A feeder controller weighing 0.65 kg needs a small raised seat, so that cables can pass beneath it. Its body covers 86 x 80 mm, and it has two fixing holes for M4 screws, 96 mm apart on its long centre line, in a foot 108 mm long. Four hexagonal pillars, 8 mm across flats and 110 high, already stand on the machine's deck at the corners of a 70 x 92 mm rectangle, each with an M5 thread in its top. A vibrating feeder's side is 75 mm from the rectangle's middle, across its short side, and must not be touched. Make 20 a year.

This is a plain plate, 88 x 110 mm, just larger than the controller and 31 mm clear of the vibrating feeder. The load is trivial, so the screws set the thickness. At 12 mm, the M5 heads sink fully and still have 6.5 mm of metal under them, and nothing catches on the controller's body or leads. The same thickness gives the two M4 holes a full thread right through, so no nuts are needed underneath among the cables.

Aluminium is milled from a block in one clamping, with all holes from the top. A folded sheet tray would be lighter but would need inserts for the threads.

CAD program (CadQuery, mm):

```python
"""Control table."""

import cadquery as cq

CLEARANCE = {5: 5.5}
COUNTERBORE = {5: 9.5}

CONTROL_TOP, CONTROL_LEG = (88, 110, 12), 110
CONTROL_TOP_GRIP = 6.5
CONTROLLER_BOLTS = [(0, -48), (0, 48)]

result = (
    cq.Workplane("XY", origin=(0, 0, CONTROL_LEG))
    .box(*CONTROL_TOP, centered=(True, True, False))
    # Clearance holes; where the stack is thicker than the grip, with counterbores.
    .faces(">Z")
    .workplane(origin=(0, 0, 0))
    .rarray(2 * 35, 2 * 46, 2, 2)
    .cboreHole(CLEARANCE[5], COUNTERBORE[5], CONTROL_TOP[2] - CONTROL_TOP_GRIP)
    # Tapped holes: through a wall
    .faces(">Z")
    .workplane(origin=(0, 0, 0))
    .pushPoints(CONTROLLER_BOLTS)
    .hole(4)
)
```
